The door of a film slitter's air cabinet needs a frame behind its doorway for its seal and latch to shut on, which still leaves a wide way in to the valves; 30 are made a year. From the doorway's centre on the outer face of a 2 mm wall, the doorway measures 676 × 1186 mm, and the door's foam bead, 6 mm wide and 673 × 1183 mm over its outside, must meet a surface 21.5 mm behind that face to be squeezed by 1.5 mm. On the latch side, the latch's 22 mm body stands 285 mm out at mid-height and its cam, reaching 46 mm from there, grips 24.5 mm behind the face, while an M12×1 door switch is screwed in 321.5 mm out and 200 mm down; on the hinge side, nuts on the wall begin 344.7 mm out.

Seal and latch work on the two sides of one ledge, so the part is a shallow tray with a window in its floor. The seal meets the floor's front, 21.5 mm behind the wall's face, and the cam grips its back at 24.5. That makes the sheet 3 mm thick, which also gives the M12×1 switch three turns of thread.

The window is 613 × 1123 mm. Its edge lies 306.5 mm out, 10.5 mm clear of the latch's body, and the cam still overlaps the ledge by 24.5 mm. The switch's hole fits between the window and the bead, 3 mm inside the seal's line, so it doesn't break the seal.

The folded rims are 688 × 1198 mm outside. They stand just beyond the doorway's edge for welding to the wall, and clear the corners of the hinge nuts by only 0.7 mm. So the tray is lined up for welding with nuts bolted on at the hinge holes, and it is welded outside the rim in stitches that leave out 40 mm at each nut. The inner corner is hidden behind the doorway's edge, where no torch reaches it.

DC01 is laser cut and folded on four sides, and the corners are welded shut. The thread is tapped, and the tray is powder coated with the cabinet.

The model, in build123d:

```python
"""Right cabinet rebate."""

import math
from build123d import *

SHEET = 2
CABINET_DOOR = (670, 1180)
DOOR_GAP = 3
DOOR_DEPTH = 18
SEAL_T = 5
SEAL_SQUEEZE = 1.5
REBATE_DEPTH = DOOR_DEPTH + SEAL_T - SEAL_SQUEEZE
REBATE_T = 3
REBATE_W = 30
DOOR_SENSOR_AT = (15, -200)
DOOR_SENSOR_THREAD = (12, 1)


def polar(r, angle, about=(0, 0)):
    return about[0] + r * math.cos(math.radians(angle)), about[1] + r * math.sin(math.radians(angle))


def corners(w, h=None, about=(0, 0), turn=0):
    h = w if h is None else h
    return [polar(v * h / 2, turn + 90, polar(u * w / 2, turn, about)) for u in (-1, 1) for v in (-1, 1)]


def middle(span):
    return (span[0] + span[1]) / 2


def length(span):
    return span[1] - span[0]


def outline(points):
    """A closed sketch through (x, y) or (x, y, corner radius)."""
    marks = []
    for before, here, after in zip(points[-1:] + points[:-1], points, points[1:] + points[:1]):
        at = Vector(*here[:2])
        if len(here) == 2:
            marks.append([at])
            continue
        a, b = (Vector(*before[:2]) - at).normalized(), (Vector(*after[:2]) - at).normalized()
        half = math.acos(a.dot(b)) / 2
        leg = here[2] / math.tan(half)
        marks.append([at + a * leg, at + (a + b).normalized() * (here[2] / math.sin(half) - here[2]), at + b * leg])
    with BuildSketch() as sketch:
        with BuildLine():
            for mark, following in zip(marks, marks[1:] + marks[:1]):
                if len(mark) == 3:
                    ThreePointArc(*mark)
                if (mark[-1] - following[0]).length > 1e-6:
                    Line(mark[-1], following[0])
        make_face()
    return sketch.sketch


def folded(points, t=SHEET):
    """Section of a sheet that lies to the right of the points; inner bend radius t."""
    ways = [(Vector(*b) - Vector(*a)).normalized() for a, b in zip(points, points[1:])]
    normals = [Vector(w.Y, -w.X) for w in ways]
    shifts = [normals[0], *((a + b) / (1 + a.dot(b)) for a, b in zip(normals, normals[1:])), normals[-1]]
    beside = [(p[0] + s.X * t, p[1] + s.Y * t) for p, s in zip(points, shifts)]
    radii = [2 * t if a.cross(b).Z < 0 else t for a, b in zip(ways, ways[1:])]
    return outline([points[0], *((*p, r) for p, r in zip(points[1:], radii)), points[-1],
                    beside[-1], *((*p, 3 * t - r) for p, r in zip(beside[-2::-1], radii[::-1])), beside[0]])


def boss(d, z, points=((0, 0),), mode=Mode.ADD):
    with Locations(*[(x, y, middle(z)) for x, y in points]):
        Cylinder(d / 2, abs(length(z)), mode=mode)


def drill(d, z, points=((0, 0),)):
    boss(d, z, points, Mode.SUBTRACT)


def plate(w, h, t, r=0, z=0, about=(0, 0), mode=Mode.ADD):
    a, b, d, c = corners(w, h, about)
    extrude(Plane.XY.offset(z) * outline([(*p, r) if r else p for p in (a, d, c, b)]), amount=t, dir=(0, 0, 1), mode=mode)


def door_opening(door, doors=1):
    return doors * (door[0] + DOOR_GAP) + DOOR_GAP, door[1] + 2 * DOOR_GAP


def rebate_window(door, doors=1):
    return [size - DOOR_GAP - 2 * REBATE_W for size in door_opening(door, doors)]


door = CABINET_DOOR
doors = 1

w, h = (size / 2 + 2 * REBATE_T for size in door_opening(door, doors))
back = -REBATE_DEPTH - REBATE_T
with BuildPart() as frame:
    for plane, half, long in ((Plane.XZ, w, h), (Plane.YZ, h, w)):
        extrude(plane * folded([(half, -SHEET), (half, back), (-half, back), (-half, -SHEET)], REBATE_T), amount=long - 2 * REBATE_T, both=True)
    plate(*rebate_window(door, doors), REBATE_T, 10, back, mode=Mode.SUBTRACT)
    if doors == 1:
        drill(DOOR_SENSOR_THREAD[0], (back, -REBATE_DEPTH), [((door[0] + DOOR_GAP) / 2 - DOOR_SENSOR_AT[0], DOOR_SENSOR_AT[1])])

result = frame.part
```
